Design the piece that joins the right-hand stays of a bicycle frame at the rear axle. Measure from the axle's axis and from the plane of the hub's end face, outward positive.

- The hub ends in a cap 19 mm across. The wheel comes in from below, and the cap should find its place before the axle is pushed through.
- The M12 x 1.5 through axle screws into this piece.
- A replaceable derailleur hanger lies against the hub's face: a plate 8 mm thick and 19.2 mm wide, rounded about the axle and pointing down, 105 degrees below straight ahead. It must not turn. An M3 screw from outside holds it, 14 mm from the axle.
- A flat-oval chain stay, 16 x 25 mm, and a 14 mm seat stay, both of 6061 aluminium, are welded on, centred 11.5 mm outward.
- The chain pulls this end forward with up to 2.3 kN.
- Road salt; 10,000 a year.

Round stock suits stays that arrive from two directions, since both can be notched to the same 36 mm rim. The piece is turned from 6061 bar, 24 mm long, so the 16 mm wide chain stay lands wholly on it.

One milled slot, 19.5 mm wide and 11 mm deep, does two jobs. Its outer 8 mm key the hanger, and the 3 mm that stand inward of the hub's face cradle the end cap. The slot is closed round the axle and open downward, so the wheel rises into line. Its inner end is round, as the cutter leaves it.

Behind the slot 13 mm of metal remain for the M12 thread, which is tapped after welding so that it lines up with the other side. A 3.4 mm hole passes the hanger's screw.

The part in FreeCAD (millimetres):

```python
"""Right dropout. From the axle, x runs down the hanger, 105 degrees below straight ahead; z points outward from the hub's end face."""

import FreeCAD as App
import Part
from FreeCAD import Vector

AXLE_D = 12
DROPOUT_D = 36
DROPOUT_W = 21
POCKET_W = 19.5
POCKET_DEPTH = 3
HANGER_T, HANGER_L, HANGER_SCREW = 8, 30, 14

base = Vector(0, 0, -POCKET_DEPTH)
height = POCKET_DEPTH + DROPOUT_W
body = Part.makeCylinder(DROPOUT_D / 2, height, base).cut(
    Part.makeCylinder(AXLE_D / 2, height, base)
)

r = POCKET_W / 2
p1 = Vector(0, -r, -HANGER_T)
p2 = Vector(HANGER_L, -r, -HANGER_T)
p3 = Vector(HANGER_L, r, -HANGER_T)
p4 = Vector(0, r, -HANGER_T)
outline = Part.Wire([
    Part.LineSegment(p1, p2).toShape(),
    Part.LineSegment(p2, p3).toShape(),
    Part.LineSegment(p3, p4).toShape(),
    Part.Arc(p4, Vector(-r, 0, -HANGER_T), p1).toShape(),
])
pocket = Part.Face(outline).extrude(Vector(0, 0, 2 * HANGER_T))

screw_hole = Part.makeCylinder(3.4 / 2, height, Vector(HANGER_SCREW, 0, -POCKET_DEPTH))

result = body.cut(pocket)  # it keys the hanger too
result = result.cut(screw_hole).removeSplitter()
Part.show(result)
```
